- A pool cleaner's carrying handle swings 85 degrees each way. This piece is its bearing in the side frame, and ends the swing.
- Datum: pivot axis; X outward from the frame plate's inner face.
- Frame: ABS, bore 27.4 mm at X 0, narrowing to 27.2 mm at X 11.
- Handle stub: 21 mm across, with six splines (grooves 4.6 mm wide and 2.2 mm deep, two of them level with the axis when the handle stands upright), ends at X 7; its shoulder is at X 17. An M6 bolt comes through it from outside and ends at X -4. It needs a lock nut, 10 mm across flats and 7 mm high, that can't turn.
- Stop blocks: flat faces 13.3 to 31.7 mm from the axis, standing from X 0 to X -5. Each face lies 10 mm off the radial line at 85 degrees from straight down.
- Behind it, a wall at X -6.4.
- Loads: 25 N m against a block; 105 N across the axis in a lift.
- Wet, never greased. 40,000 a year.

It must slide on ABS without grease and take a hard stop, so I choose acetal, injection moulded. The journal starts at 27 mm with 0.6 degrees of draft, like the bore, so the play is an even 0.4 mm along its length.

A lever 20 mm wide, 5.2 mm thick and 29 mm long meets the blocks at exactly 85 degrees. At 25 N m the contact, centred about 20 mm out, carries 1.2 kN. The lever's sides leave the 32 mm flange 12.5 mm from the axis. There it sees about 9.5 N m, or 27 MPa, well within acetal's strength of some 65 MPa.

The piece goes in from behind, and its flange keeps it from pulling out. Six splines carry the torque from the stub, so the bolt only clamps. A hexagonal pocket, 10.3 mm across flats, traps the nut, and a 3 mm floor lies between nut and stub. Flange and lever end at X -5.8, which clears the wall behind by 0.6 mm.

CAD program (FreeCAD, mm):

```python
"""Handle stop. The handle's journal, put through the frame from behind. Its lever ends the swing: 25 N m against a block puts 27 MPa on it.
Z is the pivot axis and runs outward, as the brief's X does; the frame plate's inner face, X 0, lies at Z 169. The lever points to -Y."""

import math
import FreeCAD as App
import Part
from FreeCAD import Vector

DRAFT, FINE_DRAFT = 1, 0.6
WALL = 3
FRAME_X = 172
STUB_D = 21
STUB_END = 176
SPLINES = (6, 4.6, 2.2)
STOP_X = 163.2
STOP_END = 185.5
STOP_HUB_D = 27
STOP_FLANGE_D = 32
STOP_R = 29
STOP_W = 20
STOP_FACE_X = FRAME_X - WALL - 0.6
Z_AXIS = Vector(0, 0, 1)


def tan(degrees):
    return math.tan(math.radians(degrees))


def peg(d, z0, z1, draft=DRAFT):
    """A round boss, pin or cored hole: d across at z0, narrower by its draft at z1."""
    h, foot, way = abs(z1 - z0), Vector(0, 0, z0), Vector(0, 0, z1 - z0)
    if draft:
        return Part.makeCone(d / 2, d / 2 - h * tan(draft), h, foot, way)
    return Part.makeCylinder(d / 2, h, foot, way)


def block(z0, low, z1, high, turn=0):
    """A block with drafted sides, turned about Z; low and high give its least x, greatest x and half width at z0 and z1."""
    a0, b0, w0 = low
    a1, b1, w1 = high
    solid = Part.makeWedge(a0, z0, -w0, -w1, a1, b0, z1, w0, w1, b1)
    solid = solid.rotated(Vector(0, 0, 0), Vector(1, 0, 0), 90)
    return solid.rotated(Vector(0, 0, 0), Z_AXIS, turn)


def keyed(d, grow, keys, start, end):
    """A round core with keyways, given by their number, width and depth; grow makes them wider. It narrows from start down to end."""
    count, width, deep = keys
    inset = (start - end) * tan(FINE_DRAFT)
    flat, half = d / 2 - deep, width / 2 + grow
    low = (flat - inset, d / 2 + deep, half + inset)
    high = (flat, d / 2 + deep, half)
    core = peg(d, start, end, FINE_DRAFT)
    for i in range(count):
        core = core.cut(block(end, low, start, high, i * 360 / count))
    return core


def hexagon(af, start, end):
    inset = (end - start) * tan(FINE_DRAFT)
    low, high = (-af, af, af / 2), (-af, af, af / 2 - inset)
    solid = block(start, low, end, high)
    for turn in (60, 120):
        solid = solid.common(block(start, low, end, high, turn))
    return solid


floor = STUB_END - WALL
inset = (STOP_FACE_X - STOP_X) * tan(FINE_DRAFT)
lever = block(STOP_X, (0, STOP_R + 1, STOP_W / 2 - inset), STOP_FACE_X, (0, STOP_R + 1, STOP_W / 2), -90)
lever = lever.common(peg(2 * STOP_R, STOP_FACE_X, STOP_X, FINE_DRAFT))
lever = lever.fuse(peg(STOP_FLANGE_D, STOP_FACE_X, STOP_X, FINE_DRAFT)).removeSplitter()

stop = lever.fuse(peg(STOP_HUB_D, STOP_FACE_X, STOP_END, FINE_DRAFT)).removeSplitter()
stop = stop.makeChamfer(0.6, [e for e in stop.Edges if e.CenterOfMass.z > STOP_END - 0.01])
stop = stop.cut(keyed(STUB_D + 0.1, -0.12, SPLINES, STOP_END, STUB_END))
stop = stop.cut(peg(STUB_D + 1.7, STOP_END, STOP_END - 0.8, 45))
stop = stop.cut(peg(STOP_HUB_D - 5.4, STOP_X, floor))
stop = stop.fuse(peg(16.4, floor, STOP_X)).removeSplitter()
stop = stop.cut(hexagon(10.3, STOP_X, floor))  # traps an M6 lock nut, 10 across flats
stop = stop.cut(peg(6.5, floor, STUB_END, 0))

result = stop.removeSplitter()
Part.show(result)
```
